- Holds one front wheel's gears and the ends of two motors in a toy truck. Two per truck, the second turned half round about the vertical: 200,000 a year.
- Datum: front axle line at the truck's mid-plane; x outward, y rearward, z up.
- Lid closes it at x 25.1, with screw holes at (y, z) −15.7, −8.1; 15.7, −8.1; 16.4, 20.3. The lid's cups round these holes reach in to x 23.4.
- Screws, for the lid and between the cases: 2.2 × 6.5 mm, thread-forming.
- Near motor: face at x 11.8, nose 6.15 mm, at −13.1, 2.6. Far motor's 10 mm tail: 13.1, 2.6. Cans have flats 15.1 mm apart, facing fore and aft.
- Gears on 2 × 12 mm steel pins at −7.1, 13 (from x 15.1) and 5.6, 13 (from x 18.3).
- Axle journal: 4.6 mm, x 19.4 to 21.4; its gear is 23 mm across.
- Last mesh: 15 N when a wheel is forced. Greased.
- Room: y −22.5 to 27, z −13.5 to 27; at y ±13 two ribs of the chassis cover come down to z 25.05 and hold the case down.

Gear centres must stay put under 15 N of tooth force, and the axle turns in this piece, so it is moulded in nylon, which runs well with grease. It is a tray 42 mm long with 1.3 mm walls, open outward: gears, axle and lid all go in from one side.

The wall carries a seat for the near motor's nose, a hole for the far motor's tail and a cheek on each can's flat. Turned half round, the same piece fits the other side, so one mould serves both.

Two pillars join the cases below the motors. The thin one plugs 1 mm into the other case's thick one, which holds the screw's head. Two screws then lock both motors and both cases into one block.

The second gear's pin is pressed in over 2.9 mm. The first has only 1 mm of tight seat beside the motor, so it relies on the lid to grip its far end.

The model, in CadQuery:

```python
"""Gear case, as it stands on the truck's left side. The origin is on the truck's mid-plane, 44 mm behind the front axle and 25.5 mm below it."""

import math
import cadquery as cq

FINE = 0.6  # draft of ribs, bosses and bores
ROOT = 0.8  # radius of inside corners
SIDES = (1, -1)  # left, right
TAP_SHORT = 6.5
PILOT_D, TAP_CLEAR, TAP_BOSS, TAP_WELL = 1.75, 2.5, 4.5, 5.0
AXLE_Y, AXLE_Z = 44, 25.5
JOURNAL_D = 4.6
MODULE = 0.5
SHIFT = 0.3
PINION_Z, LARGE_Z, SMALL_Z, AXLE_GEAR_Z = 10, 38, 12, 44
PIN_D = 2
AXLE_GEAR_X = 21.4
FIRST_X = 15.1
SECOND_X = 18.3
UPPER_Z = 38.5
MOTOR_X, MOTOR_DROP = 11.8, 60
MOTOR_AF = 15.1
NOSE_D = 6.15
TAIL_D = 10


def centres(a, b):
    return MODULE * ((a + b) / 2 + SHIFT * (SMALL_Z in (a, b)))


FRONT = (-AXLE_Y, AXLE_Z)
SECOND = {s: (-AXLE_Y + s * math.sqrt(centres(AXLE_GEAR_Z, SMALL_Z) ** 2 - (UPPER_Z - AXLE_Z) ** 2), UPPER_Z) for s in SIDES}
FIRST = {s: (SECOND[s][0] - s * centres(LARGE_Z, SMALL_Z), UPPER_Z) for s in SIDES}
MOTOR = {s: (FIRST[s][0] - s * centres(LARGE_Z, PINION_Z) * math.cos(math.radians(MOTOR_DROP)),
             UPPER_Z - centres(LARGE_Z, PINION_Z) * math.sin(math.radians(MOTOR_DROP))) for s in SIDES}
CASE_WALL, CASE_X = 1.3, 13.4
LID_X, LID_T = 25.1, 1.5
CASE_LOW, CASE_TOP, CASE_HALF = 12.1, 50.4, 21
CASE_RADII = (3, 3, 4, 6)  # low front, low rear, top rear, top front
CASE_SCREWS = [(-AXLE_Y - 15.7, 17.4), (-AXLE_Y + 15.7, 17.4), (-AXLE_Y + 16.4, 45.8)]
CUP_DEPTH = 2
TIES = {s: (-AXLE_Y + s * 6.4, 16.2) for s in SIDES}  # two screwed pillars make one block of both cases and both motors
TIE_D, TIE_SPIGOT, TIE_GRIP = 6.8, 1, 1.5
PIN_X = 14.5
FIRST_PIN_X = 13.7
PIN_GRIP = 2.9
PIN_TIGHT = 0.03


def plug(start, end, d, *places, draft=FINE):
    """Round plugs along x, of diameter d at their start, narrowing by the draft on their way."""
    return cq.Workplane("YZ", origin=(start, 0, 0)).pushPoints(places).circle(d / 2).extrude(end - start, taper=draft)


def boss(start, end, d, *places):
    """Round bosses of diameter d at their tips."""
    return plug(start, end, d + 2 * abs(end - start) * math.tan(math.radians(FINE)), *places)


def bore(start, end, d, *places, lead=0.4, draft=FINE):
    """Holes of mean diameter d, with a lead-in at their mouths."""
    mouth, top = start + math.copysign(lead, end - start), d + abs(end - start) * math.tan(math.radians(draft))
    return plug(start, end, top, *places, draft=draft).union(plug(start, mouth, top + 2 * lead - 0.1, *places, draft=45))


def case_form(inset):
    """The solid form of the case, moved inward by inset."""
    y0, y1 = -AXLE_Y - CASE_HALF + inset, -AXLE_Y + CASE_HALF - inset
    z0, z1 = CASE_LOW + inset, CASE_TOP - inset
    r0, r1, r2, r3 = (r - inset for r in CASE_RADII)
    return (
        cq.Workplane("YZ", origin=(LID_X, 0, 0))
        .moveTo(y0 + r0, z0)
        .lineTo(y1 - r1, z0)
        .tangentArcPoint((y1, z0 + r1), relative=False)
        .lineTo(y1, z1 - r2)
        .tangentArcPoint((y1 - r2, z1), relative=False)
        .lineTo(y0 + r3, z1)
        .tangentArcPoint((y0, z1 - r3), relative=False)
        .lineTo(y0, z0 + r0)
        .tangentArcPoint((y0 + r0, z0), relative=False)
        .close()
        .extrude(CASE_X + inset - LID_X, taper=FINE)
        .faces("<X")
        .edges()
        .fillet(ROOT + CASE_WALL - inset)
    )


thrust, cup, inside = AXLE_GEAR_X - 0.1, LID_X + LID_T - CUP_DEPTH - 1.2, CASE_X + CASE_WALL + 0.1

case = (
    case_form(0)
    .cut(case_form(CASE_WALL))
    .union(boss(CASE_X + 1, thrust, 7.1, FRONT))
    .union(boss(CASE_X + 1, SECOND_X - 0.25, 4.2, SECOND[1]))
    .union(boss(CASE_X + 1, FIRST_X - 0.2, 4.4, FIRST[1]))
    .union(boss(CASE_X + 0.5, FIRST_PIN_X - 1, 4.4, FIRST[1]))
    .union(boss(CASE_X + 1, cup, TAP_BOSS, *CASE_SCREWS))
)

# Seat for the nose of this side's motor, a hole for the tail of the other, and a cheek on the flat of each
cheeks = (
    cq.Workplane("YZ", origin=(CASE_X + 0.5, 0, 0))
    .pushPoints([(y + s * (MOTOR_AF / 2 + 0.95), z) for s, (y, z) in MOTOR.items()])
    .rect(1.6, 11)
    .extrude(5 - (CASE_X + 0.5), taper=FINE)
)
case = (
    case.union(boss(CASE_X + 0.5, MOTOR_X + 0.05, 9.4, MOTOR[1]))
    .union(cheeks)
    .cut(bore(MOTOR_X + 0.05, FIRST_X, NOSE_D + 0.15, MOTOR[1], lead=0.3))
    .cut(bore(CASE_X, FIRST_X, TAIL_D + 0.2, MOTOR[-1], lead=0.3))
    .cut(plug(thrust, CASE_X - 1, JOURNAL_D + 0.22, FRONT))
)

# The pins are gripped at their feet
case = (
    case.cut(plug(SECOND_X, PIN_X, PIN_D - PIN_TIGHT, SECOND[1], draft=0))
    .cut(bore(SECOND_X - 0.25, PIN_X + PIN_GRIP, PIN_D + 0.08, SECOND[1], lead=0.3))
    .cut(bore(FIRST_X - 0.2, FIRST_PIN_X, PIN_D - PIN_TIGHT, FIRST[1], lead=0.2, draft=0))
    .cut(bore(cup, inside, PILOT_D, *CASE_SCREWS, lead=0.3))
)

# Ties: the thin pillar plugs into the other case's thick one, which holds the screw's head
case = (
    case.union(boss(CASE_X + 0.5, -TIE_SPIGOT, TAP_BOSS, TIES[1]))
    .cut(bore(-TIE_SPIGOT, TAP_SHORT - 1.5, PILOT_D, TIES[1], lead=0.3))
    .cut(plug(inside, TAP_SHORT, 2.7, TIES[1]))
    .union(boss(CASE_X + 0.5, 0, TIE_D, TIES[-1]))
    .cut(bore(0, TIE_SPIGOT, TAP_BOSS + 0.2, TIES[-1], lead=0.4))
    .cut(plug(inside, TIE_SPIGOT + TIE_GRIP, TAP_WELL, TIES[-1]))
    .cut(plug(0, 3, TAP_CLEAR, TIES[-1], draft=0))
)

result = case
```
